Background: propane mixed with air leaves a burner's tube at about 2 m/s but burns at 0.4 m/s at best, so the flame lifts off. This inner part of the head carries the main stream and feeds a slow ring of flame round it.

Requirements, with heights from the ledge that it stands on:
- The ledge has a 9.5 mm bore, through which 150 mL/s of mixture arrives.
- It is held permanently in a 12 mm JS7 seat, from 0 to 6 mm.
- Above the seat the surrounding cup opens to 15.8 mm, up to its rim at 17 mm. The mouth should be level with that rim.
- 10 to 15% of the mixture must pass into the cup, near its floor and evenly all round.
- The metal may reach 200 C.
- Make 20,000 a year.

To push an eighth of the mixture sideways, the main stream needs a slight restriction above the side holes. An 8 mm throat, 1.5 mm long, provides it. Six holes of 1.5 mm lie below, centred 7.5 mm up, just clear of the seat. Taking 0.7 for the holes' discharge, their share is 7.4 / (7.4 + 50.3) = 13%.

Above the throat the bore flares at 45 degrees to 11 mm, which slows the main stream to about 1.4 m/s at the mouth.

The part is turned from C360 bar, and the holes are drilled in a jig. Its outside is 12.03 mm, js7, so it presses in 0.012 to 0.048 mm tight. The foot keeps a 9.5 mm bore, which matches the ledge and leaves 1.27 mm of wall to carry the fit. A lead-in, 0.2 mm deep and 0.6 long, starts it square. At 17 mm long, it ends flush with the rim.

The part in CadQuery (millimetres):

```python
"""Stabilizer sleeve."""

import cadquery as cq

HEAD_L = 26
SLEEVE_BORE = 11
FIT_D = 12
FIT_L = 7.5
LEDGE_L = 1.5
PRESS = 0.03
THROAT_D, THROAT_DOWN, THROAT_L = 8, 6, 1.5  # holds back 4 to 5 Pa, which drives an eighth of the mixture through the bleed holes
BLEEDS, BLEED_D, BLEED_DOWN = 6, 1.5, 9.5
SLEEVE_L = HEAD_L - FIT_L - LEDGE_L
LEAD = 0.2
LEAD_L = 0.6
TUBE_BORE = 9.5

outer, foot, throat, outlet, top = (FIT_D + PRESS) / 2, TUBE_BORE / 2, THROAT_D / 2, SLEEVE_BORE / 2, SLEEVE_L - THROAT_DOWN
sleeve = (
    cq.Workplane("XZ")
    .polyline([(foot, 0), (outer - LEAD, 0), (outer, LEAD_L), (outer, SLEEVE_L), (outlet, SLEEVE_L), (outlet, top + outlet - throat),
               (throat, top), (throat, top - THROAT_L), (foot, top - THROAT_L)])
    .close()
    .revolve(360, (0, 0, 0), (0, 1, 0))
)
# these holes, below the throat, feed the ring of flame that holds the main flame down
bleeds = (
    cq.Workplane("XY", origin=(0, 0, SLEEVE_L - BLEED_DOWN))
    .polarArray(throat, 0, 360, BLEEDS)
    .cylinder(3, BLEED_D / 2, direct=cq.Vector(1, 0, 0), centered=(True, True, False))
)

result = sleeve.cut(bleeds)
```
